In a rotary evaporator a slotted sleeve grips the glass vapour tube inside a turning hub. This nut presses the sleeve home and also carries the nut that releases the flask. Lengths are from the hub's end face, positive toward the flask.

- Hub: M40 × 2 outside thread from -14 to 0.
- Sleeve: 26 mm across, its end at +3 when tight.
- Glass tube: 20 mm across, widening to 24 mm between +6 and +12. Only the sleeve may touch it.
- Release nut: needs an outside thread 36 × 3 mm from +7 to +25, and a stop face at +7.
- A fixed ring, 57 mm across, ends at -35. The motor housing passes 42 mm from the axis.
- Tightened by bare hand to 2 N m, and held still while the release nut is turned.
- Turns at 150 rpm, among solvent drips and steam.
- 1,500 a year.

Two threads, a pressing face and a hand grip have to share one axis. I mould them together in PA6-GF30, which stands the solvents. An unscrewing core forms the inner thread and two splits form the outer one.

The inner thread is 21 mm long and covers the hub's 14 mm. A 4 mm floor meets the sleeve at +3. At 2 N m it presses with roughly 2,000 / (0.2 × 40) = 250 N. The floor's 21 mm bore clears the glass by at least 0.25 mm.

In front stands the 36 × 3 mm thread on a tube with a bore of about 29 mm, which leaves more than 2 mm round the widened glass.

The grip is a skirt 62 mm across with 24 ribs. At its 31 mm radius 2 N m takes 65 N from the fingers. The skirt is hollow, with a wall near 2.8 mm, so that it cools evenly. It ends 1 mm from the fixed ring.

The part in CadQuery (millimetres):

```python
"""Clamping nut, about the z axis, with the flask toward +z. The hub's end face, the brief's zero, is at z = 72."""

from math import cos, radians, sin

import cadquery as cq


def sind(a): return sin(radians(a))


def cosd(a): return cos(radians(a))


def polar(r, *angles): return [(r * cosd(a), r * sind(a)) for a in angles]


DRAFT = 1
RING_END = 37
HUB_THREAD = 40
GRIP_END = 75
NUT_END = 79
RELEASE_THREAD = 36


def round_rims(body, size, *radii):
    """Fillet the circular edges that have the given radii."""
    return body.edges("%CIRCLE").filter(lambda e: any(abs(e.radius() - r) < 1e-3 for r in radii)).fillet(size)


def ribs(r, z0, z1, size, groups, each, step, first=0):
    """Groups of flat-topped grip ribs that thin from z0 to z1."""
    angles = [first + 360 * g / groups + step * (k - (each - 1) / 2) for g in range(groups) for k in range(each)]
    rib = (
        cq.Workplane("XY", origin=(r, 0, z0))
        .polyline(polar(size, *range(30, 360, 60)))
        .close()
        .extrude(z1 - z0, taper=DRAFT)
        .val()
    )
    return cq.Workplane("XY").newObject([rib.rotate((0, 0, 0), (0, 0, 1), a) for a in angles])


NUT_FROM, NUT_STEP, NUT_R, NUT_TIP = RING_END + 1, 57, 31, 97

nut = (
    cq.Workplane("XZ")
    .polyline([
        (NUT_R - 2.8, NUT_FROM), (NUT_R, NUT_FROM), (NUT_R - 0.5, NUT_STEP), (24, NUT_STEP),
        (23.6, NUT_END), (RELEASE_THREAD / 2, NUT_END), (RELEASE_THREAD / 2, NUT_TIP),
        (14.8, NUT_TIP), (14.4, NUT_END), (10.6, NUT_END), (10.5, GRIP_END),
        (HUB_THREAD / 2, GRIP_END), (HUB_THREAD / 2, NUT_STEP - 3), (NUT_R - 3.2, NUT_STEP - 3),
    ])
    .close()
    .revolve(360, (0, 0, 0), (0, 1, 0))
)
nut = round_rims(nut, 2, NUT_R - 0.5)
nut = round_rims(nut, 1, 24, 23.6, NUT_R - 3.2)

nut = nut.union(ribs(NUT_R - 0.3, NUT_FROM, NUT_STEP - 2, 1.5, 6, 4, 7, 15))
nut = nut.union(ribs(22.8, NUT_STEP - 1, NUT_END - 1, 2.8, 6, 1, 0, 45))

result = nut
```
